Light plastic links on a worn hand-pose reader turn on small hinges, ten to a unit. Design the hinge's axle.

1. Two plastic bosses, each 6.6 mm across, lie face to face, 0.2 mm apart. Take the first one's flat face as datum.
2. The first boss is 5.8 mm long, with a closed, domed outer end. It holds the axle fast.
3. The second is 4.4 mm long and turns freely. The axle also keeps the two together.
4. Holes and recesses will be made to suit.
5. With the gap at 0.2 mm, nothing stands proud of the second boss.
6. A sideways push bends the joint with 240 N·mm. The plastic bears 60 MPa.
7. Sweat reaches the joint.
8. The workshop needs 200 a year.

One axle must grip one boss and leave the other free, so I use a shoulder pin with three diameters. It is turned from stainless 303, which cuts cleanly and resists sweat better than plain steel, in one chucking.

- **Tip:** 2.52 mm across and 4.2 mm long, knurled to bite in a 2.5 mm hole. The moment puts 6 × 240/(2.5 × 3.9²) = 38 MPa on the plastic. In the steel it is 240/1.57 = 153 MPa, below yield.
- **Journal:** 3.16 mm across, for a 3.2 mm hole. The step down to the tip stops on the first boss's face, so pressing harder cannot clamp the joint. It is 3.8 mm long: 0.2 mm gap, 3.5 mm of boss and 0.1 mm float.
- **Head:** 4.2 mm across and 0.7 mm thick, for a recess 0.9 mm deep. It keeps the links together and lies 0.1 mm below the surface at the nominal gap.

A 0.3 mm chamfer starts the tip in its hole.

CAD program (CadQuery, mm):

```python
"""Pivot pin."""

import cadquery as cq

FREE_BOSS = 4.4
SIDE_PLAY = 0.2
PIVOT_HOLE = 3.2
PIN_HOLE = 2.5
SINK_DEPTH = 0.9
PIN_HEAD_D, PIN_HEAD_H, JOURNAL_D, TIP_D, TIP_L = 4.2, 0.7, PIVOT_HOLE - 0.04, PIN_HOLE + 0.02, 4.2
TIP_CHAMFER = 0.3
END_FLOAT = 0.1
JOURNAL_L = SIDE_PLAY + FREE_BOSS - SINK_DEPTH + END_FLOAT

# The knurl's crests stand 0.1 proud of the tip and are not drawn
result = (
    cq.Workplane("XY")
    .circle(TIP_D / 2)
    .extrude(-TIP_L)
    .faces("<Z")
    .edges()
    .chamfer(TIP_CHAMFER)
    .union(cq.Workplane("XY").circle(JOURNAL_D / 2).extrude(JOURNAL_L))
    .union(cq.Workplane("XY", origin=(0, 0, JOURNAL_L)).circle(PIN_HEAD_D / 2).extrude(PIN_HEAD_H))
)
```
